- Returns a toy's steering lever to the middle when the motor lets go.
- Datum: the lever's pivot axis and the deck it stands on.
- A fixed boss, 2.4 mm across and 2.5 mm high, stands on the axis.
- Fixed peg: 2.7 mm wide, centred 5 mm behind the axis, 1.9 mm high.
- Moving peg on the lever: 2.7 mm round, 9 mm behind the axis, swinging 18° each way; it reaches down past the deck's top, behind the deck's end.
- No dead zone in the middle.
- Torque on the lever: at least 0.5 N mm at centre to beat friction, and no more than 1.4 N mm at full swing, which is all the motor can spare.
- Many thousands of swings, indoors.
- 50,000 a year.

Two pegs of equal width in line suggest a torsion spring with both legs astride them. Whichever way the lever goes, it carries one leg along while the fixed peg holds the other. The legs lie 2.7 mm apart inside, the width of the pegs, so they have no slack on the pegs themselves. They are 10.5 mm long, to pass the moving peg.

The coil takes its size from the same width: 1.45 mm mean radius in 0.2 mm wire, which clears the boss by 0.15 mm all round. With these two pegs alone, that gap is a fault: until the coil meets the boss, the whole spring tips about the fixed peg and gives no torque. The moving peg, 4 mm further back, goes 0.15 × 4 / 5 = 0.12 mm in that time, so with no other peg the lever has a dead zone of nearly 0.8° each way where there should be none. A bigger boss would only shrink this, as a coil with no gap at all could bind on it. So I ask the lever's designer for a second peg, 2.7 mm wide and 1.2 mm long, centred 3 mm behind the axis and ending 0.2 mm above the deck. At full swing it stays 0.7 mm clear of the fixed peg. Of the deck's designer I ask a step round the boss, 0.4 mm high and 3.2 mm across. The coil stands on it, so that the second peg reaches past the lower leg. The lever then carries a leg on two pegs, with the fixed one between them. They share the fixed peg's force two to one, as 2/3 × 3 + 1/3 × 9 = 5 mm, so the spring is in balance without the boss and cannot tip. The legs are made with a slight inward bow, about 21 mm in radius at the coil and easing to straight at the tips, so that the load straightens them against all three pegs. The model below shows them so, under load. They give a little as the load changes pegs: the return begins with the first movement and passes 0.5 N mm within 0.15°. From the step, three and a half turns at 0.25 mm pitch reach 1.5 mm above the deck, under the fixed peg's top.

With no boss to lean on, the coil carries the pegs' force too, which acts 5 mm from the axis but 6.45 mm from the coil's far side. Counting this and the legs as 0.7 of a turn, the rate is about 0.39 N mm per radian. I wind the spring 105° past its fitted shape, so it presses with 0.71 N mm at centre and 0.84 at full swing. At the coil's far side that makes 0.84 × 6.45 / 5 = 1.08 N mm. With 5% added for its curvature, the wire then sees about 1,450 MPa on the inside of the coil, which hard-drawn 301, with a strength of some 2,200 MPa at this thickness, bears. It is coiled and bent in one run on a wire machine.

CAD program (CadQuery, mm):

```python
"""Centring spring. As fitted: both legs point to -x and press on the three pegs between them.
The load holds the legs straight; they are made with a slight inward bow.
The lever's pivot axis is z; z = 0 is the middle of the lowest wire, 0.1 above the coil's step and 0.5 above the deck."""

import cadquery as cq

SPRING_WIRE = 0.2
SPRING_R = 1.45
SPRING_TURNS = 3.5
SPRING_PITCH = 0.25
SPRING_LEG = 10.5

high = SPRING_TURNS * SPRING_PITCH
coil = cq.Wire.makeHelix(SPRING_PITCH, high, SPRING_R).moved(
    cq.Location(cq.Vector(0, 0, 0), cq.Vector(0, 0, 1), -90)
)
path = cq.Wire.assembleEdges(
    [
        *coil.Edges(),
        cq.Edge.makeLine(cq.Vector(-SPRING_LEG, -SPRING_R, 0), cq.Vector(0, -SPRING_R, 0)),
        cq.Edge.makeLine(cq.Vector(0, SPRING_R, high), cq.Vector(-SPRING_LEG, SPRING_R, high)),
    ]
)

result = (
    cq.Workplane("YZ", origin=(-SPRING_LEG, -SPRING_R, 0))
    .circle(SPRING_WIRE / 2)
    .sweep(path, transition="transformed")
)
```
